A toy hand needs 400,000 of these fingers a year. Datum: palm front, finger's centreline, at the hand's seam; X rearward, Z toward the palm side.

- Palm window: 11.3 mm wide, sill at Z −6.05, lintel at Z 3.7, which must stop the knuckle at 38°. A slot 7.2 mm wide parts the lintel up to Z 6, where the strap rises as the knuckle bends; only the finger's cheeks can meet the lintel.
- Knuckle seats: 2.8 mm grooves centred at X 2.7, Z −4.4, 13.8 mm across their ends.
- Strap inside: 6.4 x 0.6 mm, top at Z 1. Keels 1.2 mm wide reach down to Z −4.5 at X −20 and to Z −4.3 at X −44.5. Its tongue, 6 wide and 1.5 thick, ends at X −75.9; a 2 x 6 screw, head 3.8 mm, holds it at X −68. It goes in from the root.
- Pulled, the finger curls. With the knuckle at 33° it must be a stiff hook whose tip meets a thumb at about X 8, Z 43.
- Strap pull: up to 91 N. 10,000 curls, unoiled.

Two joints beyond the knuckle at this number should cost no assembly, so the finger is one polypropylene moulding with living hinges, at X −27 and −51.5. The webs are 0.45 mm thick with a 1.5 mm land, at the back, where the strap has a lever of about 5.5 mm. They are 7 mm wide, so 91 N gives 29 MPa, near yield; I accept that for an overload and test it. Shoulders in the notches meet at 68 and 50 degrees and make the hook.

The knuckle takes side knocks, so it has moulded trunnions, 2.6 mm thick. One side core forms the tunnel from the root, 8.2 mm wide there and closing by 0.55 degrees a side so that it draws. It stops 2 mm short of the tip, and the strap's tongue butts there. The screw bites in a boss below the tongue, and its head sits in a recess of the roof, so it is held on both sides of the pull.

The model, in build123d:

```python
"""Index and ring finger."""

import math
from build123d import *

BACK = -1
RIB_DRAFT = 0.6
TIP_SCREW = (2, 6, 3.8, 1.7)
RELIEF_SLOPE = 35
FINGERS = {"index": (24, 27, 24.5, 26.5), "middle": (8, 29, 27, 26.5), "ring": (-8, 27, 24.5, 26.5), "little": (-24, 21, 21, 23.5)}
FINGER_WIDTH, FINGER_BACK, FINGER_TOP, FINGER_RADIUS, FINGER_EDGE, FINGER_DRAFT = 11, -6, 3.5, 3, 0.6, 1.5
WEB, WEB_LAND, WEB_ROOT, WEB_WIDTH, NOTCH_GAP, NOTCH_MOUTH = 0.45, 1.5, 1, 7, 3.6, 13  # living hinges
MIDDLE_RANGE = 68
TIP_RANGE = 50
ROOF_END = 1.1
SHOULDER_Z = -0.8  # the walls of a notch meet on two shoulders at this height, so that the shut finger is a stiff hook
PIN_X = 2.7
PIN_Z = -4.4
PIN = 2.6
PIN_LENGTH = 1.3
HEEL, HEEL_SLOPE, ROOF_FROM, ROOF_BEVEL = PIN_Z - FINGER_BACK, 24, -7.3, 30
FLOOR, CEILING, TUNNEL_WIDTH, TUNNEL_RADIUS, CORE_DRAFT = -5, 1.9, 8.2, 1.1, 0.55  # the tunnel at the palm's front
TIP_SCREW_FROM_END, TIP_RECESS = 10, 4.1
TIP_PILOT, TIP_BOSS, TIP_WALL = 1.6, 4, 2
NAIL_X, NAIL_LENGTH, NAIL_WIDTH, NAIL_RADIUS, NAIL_RISE = 7.5, 12, 7, 2.5, 0.4
DOT_X, DOT_PITCH, DOT, DOT_DEPTH, PIP = 4.4, 2.3, 1.2, 0.25, 2
STRAP_TOP = 1
TONGUE_END = 3
TONGUE_THICKNESS = 1.5


def tan(degrees):
    return math.tan(math.radians(degrees))


def outline(corners, inset=0):
    """A polygon with a radius at each corner, drawn in by inset."""
    with BuildSketch() as shape:
        Polygon(*[corner[:2] for corner in corners], align=None)
        for x, y, radius in corners:
            if radius:
                fillet(shape.vertices().sort_by_distance((x, y, 0))[0], radius)
        if inset:
            offset(amount=-inset, kind=Kind.INTERSECTION)
    face = shape.face()
    return face if face.normal_at().Z > 0 else -face


def across(points, width=120):
    """A side profile of (x, z) points, drawn out across Y."""
    with BuildPart() as prism:
        with BuildSketch(Plane.XZ):
            Polygon(*points, align=None)
        extrude(amount=width / 2, both=True)
    return prism.part


def drafted(plan, side, height, angle):
    """Level plan shapes drawn out toward one side, with walls that lean in by angle."""
    solids = []
    for face in plan.faces():
        with BuildPart() as part:
            extrude(face, amount=height, dir=(0, 0, side))
            draft(part.faces().sort_by(Axis.Z)[1:-1], Plane(origin=face.center(), z_dir=(0, 0, side)), angle)
        solids.append(part.part)
    return solids


def post(x, y, diameter, tip, root, draft=RIB_DRAFT):
    """A boss or a core pin of this diameter at its tip, which thickens toward its root."""
    plane, height = Plane((x, y, tip), z_dir=(0, 0, root - tip)), abs(root - tip)
    if draft:
        return Solid.make_cone(diameter / 2, diameter / 2 + height * tan(draft), height, plane)
    return Solid.make_cylinder(diameter / 2, height, plane)


def rod(x, z, diameter, half):
    """A round bar across Y."""
    return Solid.make_cylinder(diameter / 2, 2 * half, Plane((x, -half, z), z_dir=(0, 1, 0)))


def hinges(finger):
    """Where the middle hinge and the tip hinge lie along X."""
    _, first, second, _ = FINGERS[finger]
    return -first, -first - second


def tip_screw_x(finger):
    return TIP_SCREW_FROM_END - sum(FINGERS[finger][1:])


def narrowing(x):
    """How far each side of the tunnel has drawn in at x."""
    return -x * tan(CORE_DRAFT)


def hinge_z(x):
    return FLOOR + narrowing(x) - WEB / 2


def notch(x, shuts_at):
    """The cutter for a notch: a shallow relief under the web, walls whose shoulders meet at that angle, and blunt roof ends for the tendon to bend over."""
    under, relief_run = hinge_z(x) + WEB / 2 - WEB_ROOT, 0.8
    shoulder = (SHOULDER_Z - hinge_z(x)) * tan(shuts_at / 2)
    half = [(NOTCH_GAP / 2 + relief_run, FINGER_BACK - 1), (NOTCH_GAP / 2 + relief_run, FINGER_BACK), (NOTCH_GAP / 2, under), (NOTCH_GAP / 2, PIN_Z),
            (shoulder, SHOULDER_Z), (NOTCH_MOUTH / 2 - ROOF_END, STRAP_TOP + 0.2), (NOTCH_MOUTH / 2, FINGER_TOP), (NOTCH_MOUTH / 2, FINGER_TOP + 1)]
    return across([*[(x + dx, z) for dx, z in half], *[(x - dx, z) for dx, z in half[::-1]]])


def heel_profile():
    """What is cut from a finger's root: the heel is round about the knuckle, and its cheeks slope up to the bevel of the roof."""
    touch = (PIN_X + HEEL * math.sin(math.radians(HEEL_SLOPE)), PIN_Z + HEEL * math.cos(math.radians(HEEL_SLOPE)))
    knee_z = (touch[1] + (touch[0] - ROOF_FROM - FINGER_TOP * tan(ROOF_BEVEL)) * tan(HEEL_SLOPE)) / (1 - tan(ROOF_BEVEL) * tan(HEEL_SLOPE))
    bevel = [(ROOF_FROM + (FINGER_TOP - z) * tan(ROOF_BEVEL), z) for z in (knee_z, FINGER_TOP + 1)]
    with BuildPart() as cutter:
        with BuildSketch(Plane.XZ):
            with BuildLine():
                ThreePointArc((PIN_X, FINGER_BACK), (PIN_X + HEEL, PIN_Z), touch)
                Polyline(touch, *bevel, (10, FINGER_TOP + 1), (10, FINGER_BACK - 1), (PIN_X, FINGER_BACK - 1), (PIN_X, FINGER_BACK))
            make_face()
        extrude(amount=FINGER_WIDTH, both=True)
    return cutter.part


def finger_skin(finger):
    """Three segments and the two webs between them, with the trunnions, the nail and the rows of dots."""
    length, half, nose = sum(FINGERS[finger][1:]), FINGER_WIDTH / 2, FINGER_RADIUS + 0.4
    middle, tip = hinges(finger)
    with BuildPart() as skin:
        with BuildSketch(Plane.XY.offset(PIN_Z)) as plan:
            add(outline([(6, -half, 0), (6, half, 0), (-length, half, nose), (-length, -half, nose)]))
        extrude(amount=FINGER_TOP - PIN_Z, taper=FINGER_DRAFT)
        extrude(plan.sketch, amount=FINGER_BACK - PIN_Z)
        for face, radius in ((-1, FINGER_RADIUS), (0, FINGER_EDGE)):
            fillet(skin.faces().sort_by(Axis.Z)[face].edges().sort_by(Axis.X)[:-1], radius)
        add([heel_profile(), notch(middle, MIDDLE_RANGE), notch(tip, TIP_RANGE)], mode=Mode.SUBTRACT)
        for x in (middle, tip):
            half_web = [(NOTCH_GAP / 2, PIN_Z), (NOTCH_GAP / 2, hinge_z(x) + WEB / 2 - WEB_ROOT), (WEB_LAND / 2, hinge_z(x) - WEB / 2)]
            add(across([*[(x + dx, z) for dx, z in half_web], *[(x - dx, z) for dx, z in half_web[::-1]]], WEB_WIDTH))
        add(rod(PIN_X, PIN_Z, PIN, half + PIN_LENGTH))
        chamfer([edge for k in (0, -1) for edge in skin.faces().sort_by(Axis.Y)[k].edges()], 0.2)
        with BuildSketch(Plane.XY.offset(FINGER_BACK), mode=Mode.PRIVATE) as raised:
            with Locations((NAIL_X - length, 0)):
                RectangleRounded(NAIL_LENGTH, NAIL_WIDTH, NAIL_RADIUS)
        add(drafted(raised.sketch, BACK, NAIL_RISE, RELIEF_SLOPE))
        add(post((middle + tip) / 2, 0, PIP, FINGER_BACK - NAIL_RISE, FINGER_BACK, RELIEF_SLOPE))
        rows = [-DOT_X, middle + DOT_X, middle - DOT_X, tip + DOT_X, tip - DOT_X]
        add([post(x, k * DOT_PITCH, DOT, FINGER_BACK + DOT_DEPTH, FINGER_BACK - 0.1, RELIEF_SLOPE) for x in rows for k in (-1, 0, 1)], mode=Mode.SUBTRACT)
    return skin.part


def taper_core(x0, x1, width, z0, z1, radius):
    """A side core from x0 to x1 along X, which would have these sizes at the palm's front."""
    with BuildPart() as core:
        for x in (x0, x1):
            less = narrowing(x)
            half = width / 2 - less
            with BuildSketch(Plane.YZ.offset(x)):
                add(outline([(-half, z0 + less, 0), (half, z0 + less, 0), (half, z1 - less, radius - less), (-half, z1 - less, radius - less)]))
        loft(ruled=True)
    return core.part


def tip_boss(finger):
    """The boss for the tip screw. It runs on as a rib to the end of the tunnel, so that the side core can draw"""
    x, end, half = tip_screw_x(finger), -sum(FINGERS[finger][1:]), TIP_BOSS / 2
    wide, seat = half + narrowing(end - x), STRAP_TOP - TONGUE_THICKNESS - narrowing(x - TONGUE_END)
    with BuildPart() as boss:
        with BuildSketch(Plane.XY.offset(FINGER_BACK)):
            add(outline([(end, -wide, 0), (x + half, -half, half - 0.2), (x + half, half, half - 0.2), (end, wide, 0)]))
        extrude(amount=-FINGER_BACK)
        add(across([(end, seat + narrowing(end)), (0, seat), (0, FINGER_BACK), (end, FINGER_BACK)]), mode=Mode.INTERSECT)
    return boss.part


def finger_core(finger, reach=8):
    """The tunnel through all three segments, which is open under the heel for the tendon's keel"""
    with BuildPart() as core:
        add(taper_core(TIP_WALL - sum(FINGERS[finger][1:]), reach, TUNNEL_WIDTH, FLOOR, CEILING, TUNNEL_RADIUS))
        add(taper_core(PIN_X, reach, TUNNEL_WIDTH, FINGER_BACK - 1, PIN_Z + 1, TUNNEL_RADIUS))
        add(tip_boss(finger), mode=Mode.SUBTRACT)
    return core.part


def tip_pin(finger, reach=FINGER_TOP + 1):
    """The recess for the tip screw's head, and its pilot hole with a lead-in."""
    x, seat = tip_screw_x(finger), STRAP_TOP - TONGUE_THICKNESS
    return post(x, 0, TIP_RECESS, STRAP_TOP - 0.3, reach).fuse(post(x, 0, TIP_PILOT, STRAP_TOP - TIP_SCREW[1] - 0.5, STRAP_TOP, 0),
                                                               post(x, 0, TIP_PILOT - 0.2, seat - 0.4, seat + 0.1, 45))


finger = "index"

with BuildPart() as part:
    add(finger_skin(finger))
    add([finger_core(finger), tip_pin(finger)], mode=Mode.SUBTRACT)

result = part.part
```
